- Job: carry the polyurethane buffer that stops a robot's upper arm just past its upper limit.
- Datum: the shoulder axis; x outward, y up, z along the axis with 0 in the arm's mid-plane.
- Mounting: the edge of a base plate, an upright cylinder of radius 183 about x = -200, from y = 65 to 90. It has two M8 threads, 17 deep, pointing outward at y = 77.5, z = ±14.
- Buffer: 32 across, 20 high, with an M8 stud 10 long.
- Arm: a round sleeve 49 across, centred on z = 0. At the stop its centre line passes through the axis and rises 50° from level. The buffer should meet it squarely, 76 mm from the axis.
- Load: the drive can push with 250 Nm, so 3.3 kN at the buffer.
- The part itself may not hang below the plate's underside.
- 900 a year.

The buffer's seat follows from the sleeve: 24.5 mm of radius plus 20 mm of buffer puts the face 44.5 mm off the arm's centre line, tilted so that the sleeve lands squarely on it. The rest of the block joins that face to the plate's edge.

I mill it from 6061, 46 mm wide. The back is hollowed to the plate's radius of 183, so it beds over its whole width. The 3.3 kN push inward and upward and try to tip the block over the plate's top edge. That asks about 59 Nm / 12.5 mm = 4.7 kN of the two M8 screws together, well within their preload.

Their heads sit in deep 13.5 mm counterbores on 10 mm of metal, so M8 x 25 screws reach 15 mm into the plate. The buffer's thread is 12 deep for its 10 mm stud. The underside is level with the plate's.

CAD program (CadQuery, mm):

```python
"""Stop block. Sits on the edge of the plate's waist. Its buffer meets the hub's sleeve just past the arm's upper limit"""

import math
import cadquery as cq

SHOULDER_R, SHOULDER_DROP = 200, 90
PLATE_T = 25
WAIST_R = 183
BRACKET_TOP = SHOULDER_DROP - PLATE_T
STOP_ANGLE, STOP_LEVER, STOP_W, STOP_SCREW_V, STOP_WEB, BUFFER_D, BUFFER_H, BUFFER_STUD = 50, 76, 46, 14, 10, 32, 20, 10
SLEEVE_R = 24.5
PITCH = {2.5: 0.45, 3: 0.5, 4: 0.7, 5: 0.8, 6: 1, 8: 1.25, 10: 1.5, 12: 1.5, 16: 1.5}  # M12 and M16 are fine threads
TAP_DRILL = {2.5: 2.05, 3: 2.5, 4: 3.3, 5: 4.2, 6: 5, 8: 6.8, 10: 8.5, 12: 10.5, 16: 14.5}
CLEARANCE = {2.5: 2.9, 3: 3.4, 4: 4.5, 5: 5.5, 6: 6.6, 8: 9, 10: 11}


def polar(r, angle):
    return r * math.cos(math.radians(angle)), r * math.sin(math.radians(angle))


def tapped(size, depth):
    core, end = TAP_DRILL[size], depth + round(3 * PITCH[size], 1)
    return [(0, 0), (size / 2, 0), (size / 2, depth), (core / 2, depth), (core / 2, end), (0, end + 0.3 * core)]


STOP_SCREW_U = math.sqrt(WAIST_R**2 - STOP_SCREW_V**2)


def on_stop(along, off):
    """A place beside the arm as it meets its buffer: along the arm from the shoulder, and off its middle line."""
    c, s = polar(1, STOP_ANGLE)
    return along * c - off * s, along * s + off * c


# Half section of the buffer's hole: x is the radius, y the depth
BUFFER_SEAT = cq.Plane(
    origin=(*on_stop(STOP_LEVER, SLEEVE_R + BUFFER_H), 0),
    xDir=(0, 0, 1),
    normal=(*polar(-1, STOP_ANGLE), 0),
)

wall, face, end = WAIST_R - SHOULDER_R - 2, SLEEVE_R + BUFFER_H, STOP_LEVER + BUFFER_D / 2 + 2
foot = (BRACKET_TOP - on_stop(0, face)[1]) / math.sin(math.radians(STOP_ANGLE))

# Corners of the outline, with their radii
corners = [
    ((wall, BRACKET_TOP), 0),
    (on_stop(foot, face), 5),
    (on_stop(end, face), 1),
    (on_stop(end, face + 15), 5),
    ((wall, SHOULDER_DROP + 5), 5),
]
block = cq.Workplane("XY").polyline([p for p, r in corners]).close().extrude(STOP_W / 2, both=True)
for (x, y), r in corners:
    if r:
        block = block.edges(cq.selectors.NearestToPointSelector((x, y, 0))).fillet(r)

# The plate's round waist
waist = cq.Workplane("XZ", origin=(-SHOULDER_R, 0, 0)).circle(WAIST_R).extrude(-2 * SHOULDER_DROP)
block = block.cut(waist)

# Screws into the plate's edge
screw_plane = cq.Workplane("YZ", origin=(STOP_SCREW_U - SHOULDER_R + STOP_WEB + 25, 0, 0))
block = (
    block.copyWorkplane(screw_plane)
    .pushPoints([(BRACKET_TOP + PLATE_T / 2, side * STOP_SCREW_V) for side in (-1, 1)])
    .cboreHole(CLEARANCE[8], 13.5, 25, 25 + STOP_WEB + 2)
)

# Thread for the buffer's stud
stud_hole = cq.Workplane(BUFFER_SEAT).polyline(tapped(8, BUFFER_STUD + 2)).close().revolve(360, (0, 0), (0, 1))
result = block.cut(stud_hole)
```
